The heel cushion of a low prosthetic foot works between a leaf spring and a rubber shell. Datum: the floor at ball level under the leg's axis; y rearward, z up.

- Leaf above: its underside is at z = 35.4 on the axis and rises about 20° rearward. The cushion is bonded to it. At heel strike the leaf turns by up to 5° about a line across the foot, 102 mm ahead of the axis at z = 10.
- Under the leaf sit a 32 × 20 × 4 mm plate, centred 16 mm behind the axis along the slope, and two M6 bolt heads, 10 mm wide, 6 mm high and 16 mm apart.
- Shell below: a cradle 52.6 mm wide with its floor at z = 9 and its round back at y = 60.8; a kerb up to z = 12.6 ends near y = 4.
- A shell lip at z = 20.7 reaches in to 22.6 mm from the centreline and to y = 55.1. It latches on a 2 mm PA6 plate held in the cushion, top at z = 20.1.
- A 0.6 mm sock lies between cushion and shell.
- Heel strike: 1,471 N; at least 10 mm of give at the back, and 3° sideways.
- 5,000 a year.

Foam gives in every direction and stiffens as it closes up, so it is cushion, side hinge and end stop in one. It is foamed in a shut mould round the PA6 plate, which comes out fixed in its ledge.

The foot of the block is 51 mm wide and 90 mm long, with a round back that fits the cradle through the sock. A step on its underside bears on the kerb, which keeps the block back under the lip. Ahead of the step the underside rises at 5°.

Above the ledge a narrower column, 42 mm wide there, clears the lip and runs up to the leaf. The block is about 41 mm high at the back. With 5° of heel travel it is squeezed there by 12.6 mm, or 31 %.

A pocket fits the clamp plate with 0.2 mm of play and so places the block for bonding. The sockets for the bolt heads are 4 mm deeper than the heads, so the foam can close before it meets them.

The part in CadQuery (millimetres):

```python
"""Heel block."""

import math
import cadquery as cq

PAST = 80  # clear of the block, to the sides and ahead
SEAT_Z = 9
SPRING_T, SPRING_SLOPE = 7.6, 20  # thick at the leg's axis
SPRING_FULL, SPRING_THINNING = -11, 2.1  # ahead of this place along it thins by this angle
SPRING_TOP_Z = 43.5  # on top at the leg's axis
BOLT_D = 6
BOLT_HEAD_D = 10
BOLT_ALONG = 16
BOLT_PLACES = [(x, BOLT_ALONG) for x in (-8, 8)]  # x, along
CLAMP_W, CLAMP_L, CLAMP_T, CLAMP_R = 32, 20, 4, 7  # it spreads their pull to 42 MPa on the laminate
SOCK_T = 0.6
PAD_W, PAD_FRONT_Y, PAD_REAR_Y, PAD_H, PAD_FRONT_R, PAD_SOLE_R, PAD_EDGE_R = 51, -30, 60, 10.5, 12, 7, 0.6
PAD_Z = SEAT_Z + SOCK_T
LEDGE_Z = PAD_Z + PAD_H
PAD_STEP_Y, PAD_STEP_H, PAD_STEP_LEAN, PAD_RAMP = 5, 4, 15, 5  # a step that bears on the kerb, and a ramp that clears the arch
COLUMN_ROWS = [(17, 42.5, -28, 54), (57, 37.5, -26, 39.5)]  # z, width, front, back
CLAMP_PLAY = 0.2  # a pocket sets the block on the clamp plate
HEAD_PLAY, HEAD_ROOM = 1, 4  # the sockets for the bolts' heads are deep enough to close with the foam
PLATE_T, PLATE_FRONT, PLATE_WINDOW = 2, 17, (28, 25, 46, 4)  # a hard plate in the ledge takes the latch; its window's width, front, back and corner radius


def sin(degrees):
    return math.sin(math.radians(degrees))


def cos(degrees):
    return math.cos(math.radians(degrees))


def tan(degrees):
    return math.tan(math.radians(degrees))


def side_extrusion(points):
    """An outline of (y, z) points, drawn out to both sides."""
    return cq.Workplane("YZ").polyline(points).close().extrude(PAST, both=True)


def plan(z, width, front, rear, front_r):
    """A symmetric outline at a height, with rounded corners at the front and a half circle at the back."""
    half = width / 2
    waist = rear - half
    return (
        cq.Workplane("XY", origin=(0, 0, z))
        .moveTo(-half, waist)
        .lineTo(-half, front + front_r)
        .tangentArcPoint((front_r - half, front), relative=False)
        .lineTo(half - front_r, front)
        .tangentArcPoint((half, front + front_r), relative=False)
        .lineTo(half, waist)
        .threePointArc((0, rear), (-half, waist))
        .close()
    )


def spring_top(depth=0.0):
    """The plane of the leaf's flat top, or one at a depth under it; places "along" are measured on it, rearward from the leg's axis."""
    plane = cq.Plane((0, 0, SPRING_TOP_Z), (1, 0, 0), (0, -sin(SPRING_SLOPE), cos(SPRING_SLOPE)))
    return cq.Workplane(plane).workplane(offset=-depth)


def on_spring(along, depth=0.0):
    """The y and z of a place along that plane, at a depth under it."""
    return (
        along * cos(SPRING_SLOPE) + depth * sin(SPRING_SLOPE),
        SPRING_TOP_Z + along * sin(SPRING_SLOPE) - depth * cos(SPRING_SLOPE),
    )


def above_spring_under():
    """All that lies above the leaf's underside, which thickens rearward to its full depth."""
    y, z = on_spring(SPRING_FULL, SPRING_T)
    return side_extrusion([
        (-PAST, z - (y + PAST) * tan(SPRING_SLOPE - SPRING_THINNING)),
        (y, z),
        (PAST, z + (PAST - y) * tan(SPRING_SLOPE)),
        (PAST, PAST),
        (-PAST, PAST),
    ])


def upright(outlines, height):
    """Outlines on a sloping plane, drawn straight up."""
    return cq.Workplane("XY").newObject(
        [cq.Solid.extrudeLinear(wire, [], cq.Vector(0, 0, height)) for wire in outlines.vals()]
    )


def heel_pad():
    """The rounded foot of the heel block, whose ledge the shell's lip snaps over."""
    step_top = PAD_Z + PAD_STEP_H
    front = PAD_STEP_Y - PAD_STEP_H * tan(PAD_STEP_LEAN)
    relief = side_extrusion([
        (PAD_STEP_Y + PAD_Z * tan(PAD_STEP_LEAN), 0),
        (front, step_top),
        (-PAST, step_top + (front + PAST) * tan(PAD_RAMP)),
        (-PAST, 0),
    ])
    return (
        plan(PAD_Z, PAD_W, PAD_FRONT_Y, PAD_REAR_Y, PAD_FRONT_R)
        .extrude(PAD_H)
        .faces("<Z").edges().fillet(PAD_SOLE_R)
        .faces(">Z").edges().fillet(PAD_EDGE_R)
        .cut(relief)
    )


def heel_column():
    """A column that runs up into the spring."""
    return cq.Workplane(obj=cq.Solid.makeLoft([plan(*row, PAD_FRONT_R).val() for row in COLUMN_ROWS], True))


def plate_slot():
    """The room for the plate in the ledge; the block runs on through the plate's window."""
    bottom = LEDGE_Z - PLATE_T
    return (
        cq.Workplane("XY", origin=(0, PLATE_FRONT, bottom))
        .box(2 * PAST, PAST, PLATE_T, centered=(True, False, False))
        .cut(plan(bottom, *PLATE_WINDOW).extrude(PLATE_T))
    )


def heel_outside():
    """The block with its plate: its top follows the leaf's underside, with an upright pocket for the clamp plate and two sockets."""
    pocket_lean, head_lean, room_lean = (depth * tan(SPRING_SLOPE) for depth in (CLAMP_T, BOLT_D, HEAD_ROOM))
    floor = SPRING_T + CLAMP_T
    pocket = (
        spring_top(floor)
        .center(0, BOLT_ALONG - pocket_lean / 2)
        .rect(CLAMP_W + CLAMP_PLAY - 2 * CLAMP_R, CLAMP_L + pocket_lean + CLAMP_PLAY - 2 * CLAMP_R)
        .offset2D(CLAMP_R)
    )
    head_d = BOLT_HEAD_D + HEAD_PLAY
    sockets = (
        spring_top(floor + BOLT_D + HEAD_ROOM)
        .pushPoints([(x, along - room_lean - head_lean / 2) for x, along in BOLT_PLACES])
        .slot2D(head_lean + head_d, head_d, 90)
    )
    return (
        heel_pad()
        .union(heel_column())
        .cut(above_spring_under())
        .cut(upright(pocket, 2 * CLAMP_T))
        .cut(upright(sockets, 2 * (BOLT_D + HEAD_ROOM)))
    )


result = heel_outside().cut(plate_slot())
```
